Inside a servo, this floor of the gear room carries motor, potentiometer and the shafts' lower ends, 20,000 a year. From the middle of the servo's bottom, it lies at z = 21.8 in an oval rebate 17.5 wide, end centres at x = ±10.3, over a bay 16 wide, which runs from the motor's tube (19.2 across, at x = -9.8) to a round end, 17.2 across about x = 10.2 and cut flat at x = 18.0, is clamped at z = 23.8, backs a 0.8 seal cord there with its rim, and enters 17.40 registers above, at x = ±10.2. It seats 5.0 x 1.6 bushes at x = -0.8, z = 22.4 and x = -9.8, z = 28.0, and at x = 10.2, z = 25.5 a bearing of 6.0 bore, 2.5 high, under 210 N; the motor (nose 4.5, M1.6 screws at y = ±5.5) hangs at x = -9.8 with its pinion reaching z = 25.3, and the potentiometer at x = 10.2, z = 15.8, with a 9.6 body up to z = 19.8, a 5.0 bush up to z = 21.0, a 3.0 shaft and 1.7 screws at 6.6 radius, 45 and 225 degrees from +x. A 15.3 wheel at x = -0.8, z = 23.1 to 25.0, dished 10.0 wide and 1.0 deep underneath, enters sideways 1.0 higher and drops over its bush, to mesh with that pinion, under a hat of 7.8 bore whose roof is at z = 29.8.

So many seats at different heights suit a moulding. PA6-GF30 is stiff for a plastic, and edge, post and seats are finished in one holding, to a position of 0.04.

The upper bush at x = -9.8 stands on a tower over the motor's pinion. A window below z = 26.2 lets the wheel slide in, and the mould's core forms it from below, so no slide is needed. The tower tapers from 7.4 to 6.9, inside the hat's 7.8.

The bearing's post is 6.01 across, a press fit, with a 3.4 bore for the potentiometer's shaft. Spokes above and below the plate brace it against the 210 N, and a frame ties the lower ones to the clamped sides.

- **Clamping:** four pads stand 0.04 above the seam, so the top case always grips them.
- **Alignment:** lips 17.42 across are a push fit in the registers.
- **Wheel:** a well 15.8 across, with a 1.0 floor, gives it room.

The model, in build123d:

```python
"""Gear deck. Edge, lips, pads, post and seats are moulded with stock, and finished in one holding."""

import math
from build123d import *

UP = (Align.CENTER, Align.CENTER, Align.MIN)
RIGHT = (Align.MIN, Align.CENTER)
CASE_L, CASE_W, CASE_H = 40.0, 20.0, 36.8
UPPER_SEAM_Z = 23.8
REGISTER_D, ROOM_D = 17.4, 17.2  # widths of the ovals inside the seals
SHUT_DRAFT = 3.0
LEAD_IN = 0.3
OUTPUT_X = 10.2
CENTRE_X = OUTPUT_X - 11.0
MOTOR_X = CENTRE_X - 9.0  # the second gear stands over the motor
PRESS = 0.02
BUSH_D, BUSH_H, BUSH_PRESS = 5.0, 1.6, 0.04
LOWER_BUSH_Z = 22.4
TOWER_BUSH_Z = 28.0
OUTPUT_Z = 25.5
BEARING_BORE = 6.0
LOWER_BEARING_H = 2.5
BEARING_PRESS = 0.01
BUSH_PROUD = 0.1
BUSH_BOSS_D = 7.2
WALL, WEB, PROFILE_R = 2.0, 1.0, 1.0
SEAT_D = 17.2
DECK_Z, DECK_T, WELL_T, DECK_RIM, RIM_Z = 21.8, 1.4, 1.0, 0.8, 23.7
DECK_D = REGISTER_D + PRESS
LIP_X, LIP_Z = 8.8, 25.3
PAD_X, PAD_L, PAD_Z = 5.5, 2.0, UPPER_SEAM_Z + 0.04  # the top case clamps these pads down on the middle case's ledge
WELL_D, LOWER_BOSS_Z = 15.8, 23.8
TOWER_D, TOWER_WAIST_D, TOWER_TOP_D, TOWER_Z = 7.4, 7.1, 6.9, TOWER_BUSH_Z + BUSH_H - BUSH_PROUD
WINDOW_X, WINDOW_Z = 1.1, 26.2  # the first wheel slides in here
POST_D, POST_Z, POST_SHOULDER_D, POST_BORE = BEARING_BORE + BEARING_PRESS, OUTPUT_Z + LOWER_BEARING_H - 0.1, 6.8, 3.4
DECK_HUB_D, FRAME_Z, FRAME_PLAY, SPOKE_W, SPOKE_Z, SPOKES = 8.0, 20.0, 0.2, 1.3, 25.2, 8
POT_POST_D, POT_PILOT_D, POT_PILOT_END_Z = 3.4, 1.3, 20.8
NOSE_D = 4.5
MOTOR_SCREW_Y = 5.5
MOTOR_SCREW_D = 1.6
POT_Z = 15.8
POT_EAR_R = 6.6
POT_EAR_ANGLE = 45
POT_BUSH_D = 5.0
POT_BUSH_Z = 21.0


def tan(degrees):
    return math.tan(math.radians(degrees))


def polar(radius, radians):
    return radius * math.cos(radians), radius * math.sin(radians)


def level(z):
    return Plane.XY.offset(z)


ENDS = [(OUTPUT_X, 0), (-OUTPUT_X, 0)]  # centres of the ovals' round ends
POT_EARS = [polar(side * POT_EAR_R, math.radians(POT_EAR_ANGLE)) for side in (1, -1)]
POT_SCREWS = [(OUTPUT_X + x, y) for x, y in POT_EARS]


def oval_sketch(d, bore=None, longer=0.0):
    """The seams' outline, round about the output at one end and alike at the other; with a bore, a ring."""
    with BuildSketch() as sketch:
        SlotCenterToCenter(2 * OUTPUT_X + longer, d)
        if bore:
            SlotCenterToCenter(2 * OUTPUT_X, bore, mode=Mode.SUBTRACT)
    return sketch.sketch


def bay_sketch(inset=0.0):
    """The middle case's room for the electronics, whose walls are ledges for deck and board."""
    with BuildSketch() as sketch:
        add(oval_sketch(ROOM_D - 2 * inset))
        Rectangle(CASE_L - 2 * (WALL + inset), CASE_W - 2 * (WALL + inset), mode=Mode.INTERSECT)
        with Locations((MOTOR_X, 0)):
            Circle(SEAT_D / 2 + WEB + inset, mode=Mode.SUBTRACT)
        fillet(sketch.vertices().group_by(Axis.X)[0], PROFILE_R)
    return sketch.sketch


def turned(outline):
    """A solid of revolution about z through (radius, z) corners."""
    with BuildPart() as solid:
        with BuildSketch(Plane.XZ):
            Polygon(*outline, align=None)
        revolve(axis=Axis.Z)
    return solid.part


def seat(d, mouth_z, floor_z, stock=0.0, lead=LEAD_IN):
    """The room of a round seat with a lead-in at its mouth; stock stays on its wall and floor for a finishing cut."""
    way, r = math.copysign(1, floor_z - mouth_z), d / 2 - stock
    return turned([(0, mouth_z), (d / 2 + lead * tan(30), mouth_z), (r, mouth_z + way * (lead + stock / tan(30))),
                   (r, floor_z - way * stock), (0, floor_z - way * stock)])


def spigot_end(d, end_z, stock=0.0):
    """The two (radius, z) corners of the lead-in on an upright spigot."""
    return [(d / 2 + stock, end_z - LEAD_IN - stock / tan(30)), (d / 2 - LEAD_IN * tan(30), end_z)]


def deck_underside(stock=0.0):
    """The hollows that reach up into the deck: the motor's bore, the tower's window, and the ways of screws and shaft."""
    with BuildPart() as hollow:
        with BuildSketch(level(WINDOW_Z)):
            with Locations((MOTOR_X + WINDOW_X, 0)):
                Rectangle(TOWER_D / 2 - WINDOW_X, TOWER_D, align=RIGHT)
        extrude(amount=DECK_Z - WINDOW_Z, taper=-SHUT_DRAFT)
        with Locations((MOTOR_X, 0)):  # in line with the tower's bush; the motor's nose is a push fit in it
            add(seat(NOSE_D, DECK_Z, TOWER_BUSH_Z + 2 * stock, stock))
        with Locations((MOTOR_X, MOTOR_SCREW_Y, DECK_Z), (MOTOR_X, -MOTOR_SCREW_Y, DECK_Z)):
            Cylinder(MOTOR_SCREW_D / 2 + 0.15, DECK_T, align=UP)
        with Locations((OUTPUT_X, 0)):
            add(seat(POT_BUSH_D + 2 * PRESS, FRAME_Z, POT_BUSH_Z + 0.2))
            add(turned([(0, POT_BUSH_Z), (POST_BORE / 2 + 0.1, POT_BUSH_Z), (POST_BORE / 2, POST_Z), (0, POST_Z)]))
    return hollow.part


stock = 0.0

top, inside = DECK_Z + DECK_T, DECK_D - 2 * DECK_RIM
with BuildPart() as lips:  # a push fit in the top case's two registers, which sets the shafts' lower ends to their upper ones
    with Locations(*ENDS):
        add(turned([(inside / 2, RIM_Z), (DECK_D / 2 + stock, RIM_Z), *spigot_end(DECK_D, LIP_Z, stock), (inside / 2, LIP_Z)]))
    Box(2 * LIP_X, CASE_W, CASE_H, align=UP, mode=Mode.SUBTRACT)

with BuildPart() as deck:
    with BuildSketch(level(DECK_Z)):
        add(oval_sketch(DECK_D + 2 * stock))
    extrude(amount=RIM_Z - DECK_Z)
    chamfer(deck.edges().group_by(Axis.Z)[0], LEAD_IN + stock, LEAD_IN / 2 + stock, reference=deck.faces().sort_by(Axis.Z)[0])
    with BuildSketch(level(top)):
        add(oval_sketch(inside))
    extrude(amount=RIM_Z - top, mode=Mode.SUBTRACT)
    add(lips.part)
    with BuildSketch(level(RIM_Z)):
        with GridLocations(2 * PAD_X, 1, 2, 1):
            Rectangle(PAD_L, CASE_W)
        add(oval_sketch(DECK_D + 2 * stock, inside), mode=Mode.INTERSECT)
    extrude(amount=PAD_Z + stock - RIM_Z)
    with BuildSketch(level(FRAME_Z)):  # the output post stands in spokes above and below, and a frame ties these to the pads
        with Locations((OUTPUT_X, 0)):
            Circle(DECK_HUB_D / 2)
            with PolarLocations(0, SPOKES):
                Rectangle(CASE_W, SPOKE_W, align=RIGHT)
        add(bay_sketch(FRAME_PLAY), mode=Mode.INTERSECT)
        add(bay_sketch(FRAME_PLAY) - bay_sketch(FRAME_PLAY + SPOKE_W))
    extrude(amount=DECK_Z - FRAME_Z)
    with BuildSketch(level(top)):
        with Locations((OUTPUT_X, 0)):
            Circle(DECK_HUB_D / 2)
            with PolarLocations(0, SPOKES // 2 + 1, -90, 180, endpoint=True):
                Rectangle(DECK_D / 2 - DECK_RIM / 2, SPOKE_W, align=RIGHT)
    extrude(amount=SPOKE_Z - top)
    with Locations((OUTPUT_X, 0)):
        add(turned([(0, SPOKE_Z), (POST_SHOULDER_D / 2, SPOKE_Z), (POST_SHOULDER_D / 2, OUTPUT_Z + stock), (POST_D / 2 + stock, OUTPUT_Z + stock),
                    *spigot_end(POST_D, POST_Z, stock), (0, POST_Z)]))
    with Locations((CENTRE_X, 0, DECK_Z + WELL_T)):  # the first wheel's well
        Cylinder(WELL_D / 2, WINDOW_Z - DECK_Z, align=UP, mode=Mode.SUBTRACT)
        Cylinder(BUSH_BOSS_D / 2, LOWER_BOSS_Z - DECK_Z - WELL_T, align=UP)
    with Locations((CENTRE_X, 0, PAD_Z + stock)):  # and its way in from the side
        Box(WELL_D, CASE_W, WINDOW_Z - PAD_Z, align=UP, mode=Mode.SUBTRACT)
    with Locations((MOTOR_X, 0)):  # the tower that carries the second gear over the motor's pinion
        add(turned([(0, top), (TOWER_D / 2, top), (TOWER_WAIST_D / 2, WINDOW_Z), (TOWER_TOP_D / 2, TOWER_Z), (0, TOWER_Z)]))
        add(seat(BUSH_D - BUSH_PRESS, TOWER_Z, TOWER_BUSH_Z, stock), mode=Mode.SUBTRACT)
    with Locations((CENTRE_X, 0)):
        add(seat(BUSH_D - BUSH_PRESS, LOWER_BOSS_Z, LOWER_BUSH_Z, stock), mode=Mode.SUBTRACT)
    with Locations(*POT_SCREWS):  # posts for the potentiometer
        add(turned([(0, POT_Z), (POT_POST_D / 2 - 0.05, POT_Z), (POT_POST_D / 2, DECK_Z), (0, DECK_Z)]))
        add(turned([(0, POT_Z), (POT_PILOT_D / 2 + 0.03, POT_Z), (POT_PILOT_D / 2 - 0.03, POT_PILOT_END_Z), (0, POT_PILOT_END_Z)]), mode=Mode.SUBTRACT)
    add(deck_underside(stock), mode=Mode.SUBTRACT)

result = deck.part
```
